Above each tyre of a field robot sits a box that houses the drive motor and joins the steering pivot to the leg. You are designing one of its two long side walls.

Measure from the steering axis, at the underside of the box's lid. The steel leg's web stands 118 mm outboard, and the open inboard end is at 181 mm. The box's floor has its underside 169 mm below the lid, and the wall covers the floor's edge. A removable cap closes the open end; its two M8 screws enter this wall 168 mm inboard, 29 and 149 mm below the lid.

At the leg, the box must pass on 1,210 N·m from a kerb strike and wheel load together, shared by both side walls. Mud and water outside, a motor inside. Forty a year.

Each wall takes half the moment, about 605 N·m, bending in its own plane. A 2 mm plate 169 mm high has a section modulus of 2 × 169² / 6 = 9,520 mm³, which gives 64 MPa without any help from lid or floor. S355 carries that easily, and 2 mm still welds cleanly.

So the wall is a flat laser-cut rectangle, 299 × 169 mm. It has no folds: its edges are welded to lid, floor and leg, and those joints close the box.

The cap's screws need more thread than 2 mm offers, so there are two 11 mm holes for M8 rivet nuts. They lie at the open end, far from the leg where the moment peaks. The wall is powder coated with the finished leg.

CAD program (CadQuery, mm):

```python
"""Head wall. Origin abreast of the steering axis, which lies 67 mm to the side, level with the underside of the box's floor, 169 mm below the lid, and in the middle of the sheet; x runs outboard and y up.

LEG_Z1, HEAD_Z0 and the second values in CAP_SCREWS are heights above the ground.
"""

import cadquery as cq

RIVET_NUT = {6: (9, 12, 12), 8: (11, 15, 14), 10: (13, 17, 16)}  # hole, flange, length as set
LEG_X0 = 118
LEG_Z1 = 719
HEAD_X0, HEAD_Z0 = -181, 550
HEAD_T = 2
CAP_SCREWS = [(-168, 570), (-168, 690)]


def shifted(points, by):
    return [(x + by[0], y + by[1]) for x, y in points]


h = LEG_Z1 - HEAD_Z0
wall = (
    cq.Workplane("XY")
    .polyline([(HEAD_X0, 0), (LEG_X0, 0), (LEG_X0, h), (HEAD_X0, h)])
    .close()
    .extrude(HEAD_T / 2, both=True)
)
holes = (
    cq.Workplane("XY")
    .pushPoints(shifted(CAP_SCREWS, (0, -HEAD_Z0)))
    .circle(RIVET_NUT[8][0] / 2)
    .extrude(HEAD_T, both=True)
)

result = wall.cut(holes)
```
